A plywood bumper ring drops over our robot's frame and must come off in a minute or so. Design the bracket that joins ring to frame; the robot has eight, two on each side of the ring, all alike if possible.

Datum: the board's inner face and the frame's top.
- Frame: the top is flat, its edge 3.2 from the board. One #10 screw with a 12.7 washer head goes down into a captive nut, 19.7 from the board on the end rails and 12.1 on the side rails.
- Board: 19 mm plywood. Its cloth hem begins 26 up.
- The ring is woodwork, so allow at least 1 mm of error each way.

Worst load: another robot lifts one end by the bumper. That is 334 N over two brackets, or 167 N up on each. We build one robot a year.

An angle does the job: a leg screwed to the board and a foot under the frame screw. I cut and fold it from 1.52 mm galvanised steel, which is thin, tough and needs no paint.

To make all eight alike, the foot has a slot whose ends serve the two screw distances, 19.7 and 12.1 mm. It is 7.5 mm wide, which gives the screw 1.3 mm of play each way for the woodwork.

The leg is 88.9 mm wide and carries two tapping screws 64 mm apart, so the bracket cannot twist on the board. At 25 mm high it stays under the hem. The foot is 38.1 wide and 28 long.

On an end rail the foot bends between board and washer, a free length of 12.6 mm. The board keeps the leg upright, so half of that counts: 167 N × 6.3 mm = 1.05 N m, or about 90 MPa across the slot.

CAD program (FreeCAD, mm):

```python
"""Bumper bracket. The foot lies on the frame at z = 0; one end of its slot serves on an end rail, the other on a side rail."""

import FreeCAD as App
import Part
from FreeCAD import Vector

IN = 25.4
HOLE_M4 = 4.5
FLANGE = IN
HOLE_IN = 16.5  # first row of flange holes, from the web's outer face
ROW_Y = [(k + 0.5) * IN for k in range(-16, 16)]  # flange holes of the side rails
COLUMN_X = [(k + 0.5) * IN / 2 for k in range(-27, 27)]  # flange holes of the end rails
OUTER_HOLE_X = COLUMN_X[-1]
FRAME_Y = ROW_Y[-1] + HOLE_IN
OUTER_X = OUTER_HOLE_X - HOLE_IN  # the outer rail's face toward the wheels
FRAME_X = OUTER_X + FLANGE
BUMPER_GAP = 3.2
BUMPER_X, BUMPER_Y = FRAME_X + BUMPER_GAP, FRAME_Y + BUMPER_GAP
BRACKET_T, BRACKET_W, BRACKET_H, BRACKET_FOOT_W, BRACKET_FOOT = 1.52, 3.5 * IN, 25, 1.5 * IN, 28
BRACKET_SCREWS = [(-32, 17), (32, 17)]
END_BRACKET_HOLE, SIDE_BRACKET_HOLE = BUMPER_Y - ROW_Y[-1], BUMPER_X - OUTER_HOLE_X
BRACKET_SLOT_W = 7.5  # leaves the wooden ring 1.3 each way


def edges_at(shape, *centres):
    """The edges of a shape whose middles lie at the given points."""
    return [e for e in shape.Edges if any((e.CenterOfMass - c).Length < 1e-3 for c in centres)]


knee = 8

# bent foot
section = [
    (-BRACKET_FOOT, 0),
    (0, 0),
    (0, knee),
    (-BRACKET_T, knee),
    (-BRACKET_T, BRACKET_T),
    (-BRACKET_FOOT, BRACKET_T),
]
points = [Vector(-BRACKET_FOOT_W / 2, y, z) for y, z in section]
foot = Part.Face(Part.makePolygon(points + points[:1])).extrude(Vector(BRACKET_FOOT_W, 0, 0))
foot = foot.makeFillet(2 * BRACKET_T, edges_at(foot, Vector(0, 0, 0)))
foot = foot.makeFillet(BRACKET_T, edges_at(foot, Vector(0, -BRACKET_T, BRACKET_T)))

# upright plate
plate = Part.makeBox(BRACKET_W, BRACKET_T, BRACKET_H - knee, Vector(-BRACKET_W / 2, -BRACKET_T, knee))
for z, radius in [(knee, 3), (BRACKET_H, 5)]:
    corners = [Vector(x, -BRACKET_T / 2, z) for x in (-BRACKET_W / 2, BRACKET_W / 2)]
    plate = plate.makeFillet(radius, edges_at(plate, *corners))

bracket = foot.fuse(plate).removeSplitter()

# slot in the foot
r = BRACKET_SLOT_W / 2
near, far = -SIDE_BRACKET_HOLE, -END_BRACKET_HOLE
slot = Part.Wire([
    Part.LineSegment(Vector(r, far, 0), Vector(r, near, 0)).toShape(),
    Part.Arc(Vector(r, near, 0), Vector(0, near + r, 0), Vector(-r, near, 0)).toShape(),
    Part.LineSegment(Vector(-r, near, 0), Vector(-r, far, 0)).toShape(),
    Part.Arc(Vector(-r, far, 0), Vector(0, far - r, 0), Vector(r, far, 0)).toShape(),
])
bracket = bracket.cut(Part.Face(slot).extrude(Vector(0, 0, BRACKET_T)))

# screw holes in the plate
for x, z in BRACKET_SCREWS:
    bracket = bracket.cut(Part.makeCylinder(HOLE_M4 / 2, BRACKET_T, Vector(x, 0, z), Vector(0, -1, 0)))

result = bracket
Part.show(result)
```
